Air pressure pushes oil from an open bath into a vacuum pump at two points. Each point needs a metering inlet that stands in the bath on a level plate. Heights are from the plate's top.
- The plate is 10 mm thick. A 4 mm oil way or a gas channel, under vacuum, begins right below it and must stay clear.
- The sight glass shows oil down to 39 mm. As long as it shows any, the inlet must draw oil and not air.
- After a stop under vacuum, all the oil above the inlet's mouth may be sucked in. The pump has room for 0.45 L. A full charge stands about 47 mm high, and each millimetre of the bath holds 0.043 L.
- Pressure difference: 1 bar.
- Neighbouring parts leave a radius of 7 mm round its axis.
- Mineral oil, up to 75 °C.
- Two per pump, 2,000 a year.

The height of the mouth decides how much oil a stopped pump can swallow, so I set that first.

**Height: 37 mm.** The mouth lies 2 mm under the lowest oil that the glass shows. The oil above it is 10 x 0.043 = 0.43 L, which the pump can hold. One millimetre lower would let in 0.47 L, which it can't.

**Metering hole: 0.6 mm, at the top.** It is only 3 mm long, which a small drill can manage. Below it the bore opens to 4 mm. A plain 4 mm pipe would offer the oil (4 / 0.6)² = 44 times the area.

**Body: 10 mm hexagon bar.** The bar's own flats take the spanner, and its corners reach 5.8 mm from the axis, inside the 7 mm allowed. An M8 thread, set in sealant, ends 9 mm down, so nothing stands out below the plate.

I turn it from free-cutting brass, which drills cleanly at this size and doesn't rust.

The model, in CadQuery:

```python
"""Oil jet."""

from math import sqrt
import cadquery as cq

SEAT_T = 10
JET_FLATS, JET_THREAD, JET_L, JET_RELIEF, JET_NECK_D = 10, 8, 9, 2, 6.2
JET_D, JET_LAND, JET_WAY_D = 0.6, 3, 4
SIGHT_Z = 58
SIGHT_WINDOW = 18
JET_UNDER = 2
JET_H = SIGHT_Z - SIGHT_WINDOW / 2 - JET_UNDER - SEAT_T


def turned(points):
    """Revolves corners (r, z) about the z axis."""
    return cq.Workplane("XZ").polyline(points).close().revolve(360, (0, 0, 0), (0, 1, 0))


def hexagon(flats, z0, z1):
    """A hexagon with its corners chamfered at both ends."""
    corner, edge = flats / sqrt(3), 0.06 * flats
    envelope = turned([(0, z0), (flats / 2 - 0.05, z0), (corner + 0.05, z0 + edge), (corner + 0.05, z1 - edge), (flats / 2 - 0.05, z1), (0, z1)])
    return cq.Workplane("XY").workplane(offset=z0).polygon(6, 2 * corner).extrude(z1 - z0).intersect(envelope)


def standpipe(height, way_end):
    """Screwed into the plate with sealant. The pump can draw only the oil above its mouth, and then air."""
    r, root, way_r = JET_THREAD / 2, JET_NECK_D / 2, JET_WAY_D / 2
    thread = turned([(0, -JET_L), (root, -JET_L), (r, r - root - JET_L), (r, -JET_RELIEF), (root, -JET_RELIEF), (root, 0), (0, 0)])
    way = turned([(0, -JET_L), (way_r, -JET_L), (way_r, way_end), (0, way_end + 0.3 * JET_WAY_D)])
    return hexagon(JET_FLATS, 0, height).union(thread).cut(way)


jet = (
    standpipe(JET_H, JET_H - JET_LAND - 0.3 * JET_WAY_D)
    .faces(">Z")
    .workplane(origin=(0, 0, JET_H))
    .hole(JET_D, JET_H)
)

result = jet
```
